- Function: fixes a moulded cover, or a ball stud for one, to a horizontal frame plate of an indoor delivery robot.
- Datum: the face of the frame plate on which this piece sits.
- Cover side: an M4 screw or stud 26 mm from the datum. The cover's wall leans 1.5 degrees from square to the plate, outward as it leaves the plate, at every place of use.
- Plate side: an M4 screw through the plate, 16 mm behind the face on which the cover or stud sits. Only its head side can be reached once the robot is closed; the same goes for the cover's screw.
- Some of these pieces stand on a plate and others hang under one.
- Load: a 100 N tug on the cover.
- Damp air from wet cleaning.
- 15,000 a year.

Both screws are reached from their heads only, so the bracket itself must hold the threads. Steel 4 mm thick gives an M4 thread more than five turns, without nuts or inserts.

It is laser-cut from S235, bent once, tapped in both legs and zinc-plated. The bend is 91.5 degrees inside, which lays the upright leg flat against the leaning wall. As the wall leans away from the plate in every place, the same bracket works standing or hanging.

The legs are 34 and 24 mm long, which leaves 8 mm beyond each hole's centre. The width is 18 mm. A 100 N tug at 26 mm makes 2.6 N m; across the foot's hole, 14 mm of metal remains and sees about 70 MPa. The inside bend radius equals the thickness.

The part in FreeCAD (millimetres):

```python
"""Cover clip. The origin is the centre of the cover's hole, on the face that meets the cover, which looks toward +z.
The face that sits on the plate, the brief's datum, lies 26 mm from it toward -y and leans 1.5 degrees."""

import math
import FreeCAD as App
import Part
from FreeCAD import Vector


def sin(degrees):
    return math.sin(math.radians(degrees))


def cos(degrees):
    return math.cos(math.radians(degrees))


DRAFT = 1.5
SKIRT_SCREW_Z = 65
BASE_Z = (34, 39)
CLIP = (18, 24, 34, 4, 16)  # width, foot, leg, thickness, foot hole from the wall

CLIP_RISE = (SKIRT_SCREW_Z - BASE_Z[1]) / cos(DRAFT)
CLIP_FOOT = Vector(0, -CLIP_RISE - CLIP[4] * sin(DRAFT), -CLIP[4] * cos(DRAFT))

width, foot, leg, t, _ = CLIP
inward = Vector(0, cos(DRAFT), -sin(DRAFT))  # from the foot's outer face into the metal

# The section of a bent sheet, with sharp corners at the bend
outer = Vector(0, -CLIP_RISE, 0)
inner = Vector(0, -CLIP_RISE + t * cos(DRAFT) / (1 + sin(DRAFT)), -t)
foot_end = Vector(0, -CLIP_RISE - foot * sin(DRAFT), -foot * cos(DRAFT))
points = [
    Vector(0, leg - CLIP_RISE, 0),
    outer,
    foot_end,
    foot_end + inward * t,
    inner,
    Vector(0, leg - CLIP_RISE, -t),
]
section = Part.Face(Part.makePolygon(points + points[:1]))
section.translate(Vector(-width / 2, 0, 0))
part = section.extrude(Vector(width, 0, 0))


def bend_edge(shape, corner):
    """The edge across the width whose middle is at the corner."""
    return [e for e in shape.Edges if e.CenterOfMass.distanceToPoint(corner) < 0.001]


# Both bend radii share one axis
part = part.makeFillet(t, bend_edge(part, inner))
part = part.makeFillet(2 * t, bend_edge(part, outer))

part = part.cut(Part.makeCylinder(4 / 2, t, Vector(0, 0, 0), Vector(0, 0, -1)))
part = part.cut(Part.makeCylinder(4 / 2, t, CLIP_FOOT, inward))

result = part
Part.show(result)
```
